Please design the gear on the motor shaft of a small servo. It drives the first reduction, 5.7:1, at up to 25,000 rpm in both directions.

Heights are from the motor's front face. The shaft is 1.0 mm across and ends at 2.7 mm; a straight knurl, about 1.08 mm over its ribs, runs from 1.0 to 2.4 mm. The motor's nose, 4 mm across, stands 0.7 mm high. The driven wheel is acetal, with 57 teeth of module 0.2 mm, 20° and profile shift −0.8. It is 11.5 mm across and lies from 1.3 to 2.1 mm, at 6.65 mm centres. Another wheel sweeps overhead at 4.0 mm.

Stall torque is 1.4 mN m at 4.8 V and a quarter more at 6 V. The gear is lightly greased and must not creep along the shaft or split. 200,000 a year.

A ratio of 5.7 against 57 teeth asks for ten. At 20°, ten standard teeth would be undercut, so the profile is shifted by +0.5. The tooth force is small: 1.4 mN m on a 0.94 mm base radius is 1.5 N.

Grip matters more than tooth strength. The pinion is 2.6 mm long, though the wheel is only 0.8 mm wide, so that its 1.8 mm deep bore covers the whole knurl. The bore is 0.99 mm, a light press on the shaft, and the knurl bites in.

The top is closed by a 0.8 mm cap. It stops on the shaft's end, which sets the height 0.2 mm clear of the motor's nose. It also takes one central gate, so no knit line crosses the pressed bore, where it could split. The gate breaks off in a well 0.3 mm deep.

PA6 is tough enough for the knurl and runs well against acetal. It is injection moulded.

CAD program (CadQuery, mm):

```python
"""Motor pinion. Its cap stops on the end of the shaft and takes one central gate, so that no knit line crosses the press fit.

z = 0 is the pinion's open end, 0.9 mm above the motor's front face.
"""

import math
import cadquery as cq

DRAFT = 0.5
SLOPE = math.tan(math.radians(DRAFT))
LEAD_IN, SMALL_LEAD_IN = 0.3, 0.15
DECK_Z, DECK_T = 18.2, 1.0  # top and thickness of the plate over the motor, in the servo's own heights; they cancel out of PINION_L
MODULE = 0.2
COUNT, SHIFT, FOOT_D, TIP_D = 10, 0.5, 1.88, 2.56
WAY = 0  # from the pinion to its wheel, in degrees
PRESSURE_ANGLE = math.radians(20)
THINNING = 0.015  # off each tooth; with the shifts it leaves 0.03 to 0.04 of backlash at these centres
FLANK_POINTS = 6
WELL_D = 1.2
WELL_DEPTH = 0.3
PINION_GAP, PINION_CAP_T, PINION_GRIP = 0.2, 0.8, 0.01
NOSE_H = 0.7
MOTOR_SHAFT_D, MOTOR_SHAFT_L = 1.0, 2.7
MOTOR_Z = DECK_Z - DECK_T
PINION_Z = MOTOR_Z + NOSE_H + PINION_GAP
PINION_L = MOTOR_Z + MOTOR_SHAFT_L + PINION_CAP_T - PINION_Z


def cored_hole(d, depth, lead_in=LEAD_IN, draft=SLOPE):
    """A core pin from z = 0 upward, d across at its root, with a lead-in at the hole's mouth."""
    return (
        cq.Workplane("XZ")
        .polyline([(0, 0), (d / 2 + lead_in, 0), (d / 2, lead_in), (d / 2 - draft * (depth - lead_in), depth), (0, depth)])
        .close()
        .revolve(360, (0, 0), (0, 1))
    )


def seat(d, depth):
    """A full round seat or bearing from z = 0 upward, without draft."""
    return cored_hole(d, depth, lead_in=SMALL_LEAD_IN, draft=0)


def gear_outline(module, count, shift, foot_d, tip_d, first_tooth):
    """Involute spur teeth with full round roots; the first points that many degrees from +x."""
    pitch_r = module * count / 2
    base_r = pitch_r * math.cos(PRESSURE_ANGLE)
    thickness = module * (math.pi / 2 + 2 * shift * math.tan(PRESSURE_ANGLE)) - THINNING

    def involute(angle):
        return math.tan(angle) - angle

    def flank_angle(r):
        return math.acos(min(base_r / r, 1))

    def half_tooth(r):
        return thickness / (2 * pitch_r) + involute(PRESSURE_ANGLE) - involute(flank_angle(r))

    def point(r, angle):
        return cq.Vector(r * math.cos(angle), r * math.sin(angle), 0)

    foot_r, tip_r = foot_d / 2, tip_d / 2
    radii = [foot_r + (tip_r - foot_r) * (k / (FLANK_POINTS - 1)) ** 1.5 for k in range(FLANK_POINTS)]
    step = 2 * math.pi / count
    edges = []
    for at in (math.radians(first_tooth) + k * step for k in range(count)):
        rising = [point(r, at - half_tooth(r)) for r in radii]
        falling = [point(r, at + half_tooth(r)) for r in reversed(radii)]
        inward = point(-1, at + half_tooth(foot_r) - flank_angle(foot_r))
        edges += [
            cq.Edge.makeSpline(rising),
            cq.Edge.makeLine(rising[-1], falling[0]),
            cq.Edge.makeSpline(falling),
            cq.Edge.makeTangentArc(falling[-1], inward, point(foot_r, at + step - half_tooth(foot_r))),
        ]
    return cq.Wire.assembleEdges(edges)


def pinion_outline():
    """A tooth points at the wheel."""
    return gear_outline(MODULE, COUNT, SHIFT, FOOT_D, TIP_D, WAY)


def gate_well():
    """From z = 0 upward."""
    return cq.Workplane(obj=cq.Solid.makeCone(WELL_D / 2, WELL_D / 2 - WELL_DEPTH / 3, WELL_DEPTH))


result = (
    cq.Workplane("XY")
    .add(pinion_outline())
    .toPending()
    .extrude(PINION_L)
    .cut(seat(MOTOR_SHAFT_D - PINION_GRIP, PINION_L - PINION_CAP_T))
    .cut(gate_well().rotate((0, 0, 0), (1, 0, 0), 180).translate((0, 0, PINION_L)))
)
```
